- Closes the end of a worm's tube in a cannon's swivel and holds the worm's bearing in.
- Datum: the tube's end face. The tube is 58 outside, with a bearing seat of 42 and three M4 threads, 9 deep, on a 50 circle.
- The bearing's outer ring lies 2 inside the tube. Shims, 30 bore and 0.1 to 0.9 thick (0.5 nominal), go between it and the part to set the end play.
- The shaft and the bearing's inner ring, flush with the outer one, turn and must not be touched.
- Worm thrust: up to 3.5 kN outward.
- Spray and grit outside, grease inside; liquid gasket is allowed on the joint.
- Must come off again to change the shims. 80 a year.

The thrust passes from the outer ring through the shims into this cap and on to three M4 screws. Each takes 3.5 / 3 = 1.2 kN, or 133 MPa on its 8.8 mm², which an ordinary 8.8 screw stands easily.

The cap is turned from 6061-T6 bar, parted off and drilled in a jig. Its flange matches the tube at 58 mm and is 6 mm thick. A register of 41.94 mm centres it in the 42 mm seat and reaches 1.5 mm in. That leaves the nominal 0.5 mm for shims, so the play can be corrected both ways.

A recess 34 mm across and 2.5 mm deep keeps the cap off the turning shaft and inner ring, and leaves a ring 4 mm wide, of which the chamfer leaves 3.5 mm flat to press on the shims. The floor behind it is 5 mm thick and closed, so grease stays in without a seal.

CAD program (CadQuery, mm):

```python
"""Worm cap."""

import cadquery as cq

CLEAR = {3: 3.4, 4: 4.5, 5: 5.5, 6: 6.6, 8: 9, 10: 11, 12: 12.5, 16: 18}
TUBE_D = 58
TUBE_END = -74
MOUNT_X = 127
END_CAP_PCD = 50

WORM_BEARING_AT = (TUBE_END + 2, MOUNT_X - 14)
WORM_SHIM = (30, 41.8, 0.5)
END_CAP_IN = WORM_BEARING_AT[0] - WORM_SHIM[2] - TUBE_END

flange = cq.Workplane("XY").circle(TUBE_D / 2).extrude(-6).faces("<Z").edges().chamfer(1)
spigot = cq.Workplane("XY").circle(20.97).extrude(END_CAP_IN).faces(">Z").edges().chamfer(0.5)
recess = cq.Workplane("XY", origin=(0, 0, -1)).circle(17).extrude(END_CAP_IN + 1)

result = (
    flange.union(spigot)
    .cut(recess)
    .copyWorkplane(cq.Workplane("XY"))
    .polarArray(END_CAP_PCD / 2, 180, 360, 3)
    .hole(CLEAR[4])
)
```
